We need the housing in which the kingpin of a steered drive wheel turns. It joins two horizontal deck plates, each 10 mm thick, whose undersides are 352 and 540 mm above the floor. Upright plates stand 130 mm apart on either side.

The kingpin runs in two taper roller bearings 30210 (50 × 90 × 21.75). The backs of their inner rings face outward, at 354 and 546 mm above the floor. A shaft seal 70 × 90 × 10 closes each end outside its bearing. Below, a turning plate reaches up to 338 mm, and a 16 mm stop post on it, 72 mm from the kingpin's axis, up to 350 mm; above, the kingpin's nut starts at 560 mm.

The wheel loads the kingpin with about 10 kN upward and up to 2.8 kN sideways at floor level. It steers 90° each way, outdoors, in dirt and water. Build rate: 150 a year, one per machine.

With their inner rings' backs outward, the bearings carry the kingpin at points about 2 mm inside those backs, 356 and 544 mm above the floor. The sideways 2.8 kN at the floor loads the upper one with 2.8 × 356 / 188 = 5.3 kN and the lower one with 2.8 + 5.3 = 8.1 kN, so both seats need a stiff, round wall.

I turn the housing from thick S355 tube, 110 mm outside, which leaves 10 mm between it and the upright plates. It is 216 mm long. Each end reaches 12 mm past a bearing's back, room for the 10 mm seal and a 2 mm gap. It also stands 10 mm below the lower deck and 8 mm above the upper one, so there is a corner for a weld. The stop post passes 9 mm from the tube, so the lower weld's legs stay within 6 mm.

Each seat is 33.75 mm deep and 89.96 mm in diameter, 0.04 under the outer ring for a press fit. The bore between them is 80 mm and forms the shoulders that take the thrust. The wall is 10 mm at the seats. Both seats are bored after welding, since the heat would pull them out of round and out of line.

The part in build123d (millimetres):

```python
"""Steering tube. Its lower end is z = 0, which lies 342 mm above the floor."""

import math
from collections import namedtuple
from build123d import *

def tan(angle):
    return math.tan(math.radians(angle))


Bearing = namedtuple("Bearing", "bore outside wide cone cup rollers angle lean apex reach")  # then the raceway's and the rollers' angles, their apex, and from there to a roller
STEER_BEARING = Bearing(50, 90, 21.75, 20, 17, 20, 15.996, 14.12, -127.99, 143.474)  # ISO 355 taper roller bearing 30210
SEAT_PRESS, BEARING_SUNK = 0.04, 12  # P7; from a housing's mouth to the back of the inner ring
STEER_TUBE_L = 216
STEER_TUBE_D = 110
STEER_TUBE_BORE = 80
LEAD_IN = 1


def outline(*corners):
    """A face through corners, anticlockwise: (x, y) is sharp, (x, y, r) is rounded, and a corner with a fourth value is an ear of radius r about (x, y)."""
    runs = []
    for a, b in zip(corners, corners[1:] + corners[:1]):
        ra, rb = (c[2] if len(c) == 4 else 0 for c in (a, b))
        span = Vector(b[:2]) - Vector(a[:2])
        way = span.normalized().rotate(Axis.Z, math.degrees(math.asin((ra - rb) / span.length)))
        out = Vector(way.Y, -way.X)
        runs.append([Vector(a[:2]) + out * ra, Vector(b[:2]) + out * rb, way])
    for corner, before, after in zip(corners, runs[-1:] + runs, runs):
        if len(corner) == 3:
            back = corner[2] * tan(before[2].get_angle(after[2]) / 2)
            before[1], after[0] = before[1] - before[2] * back, after[0] + after[2] * back
    edges = []
    for corner, before, after in zip(corners, runs[-1:] + runs, runs):
        if len(corner) > 2:
            edges.append(Edge.make_tangent_arc(before[1], before[2], after[0]))
        edges.append(Edge.make_line(after[0], after[1]))
    face = Face(Wire(edges))
    return face if face.normal_at().Z > 0 else -face


def profile(points):
    """The half section of a round piece, from (radius, z)."""
    return Plane.XZ * outline(*points)


def ring_points(outside, bore, long, edge=LEAD_IN):
    r, b = outside / 2, bore / 2
    return [(b + edge, 0), (r - edge, 0), (r, edge), (r, long - edge), (r - edge, long), (b + edge, long), (b, long - edge), (b, edge)]


Housing = namedtuple("Housing", "outside bore seat long low_seat high_seat")  # the last two are the depths of its seats
STEERING_TUBE = Housing(STEER_TUBE_D, STEER_TUBE_BORE, STEER_BEARING.outside - SEAT_PRESS, STEER_TUBE_L, *[BEARING_SUNK + STEER_BEARING.wide] * 2)
size = STEERING_TUBE

seat, edge, bore, long = size.seat / 2, LEAD_IN, size.bore / 2, size.long
with BuildPart() as tube:
    revolve(profile([*ring_points(size.outside, 0, long)[1:5], (seat + edge, long), (seat, long - edge), (seat, long - size.high_seat), (bore, long - size.high_seat), (bore, size.low_seat), (seat, size.low_seat),
                     (seat, edge), (seat + edge, 0)]), Axis.Z)

result = tube.part
```
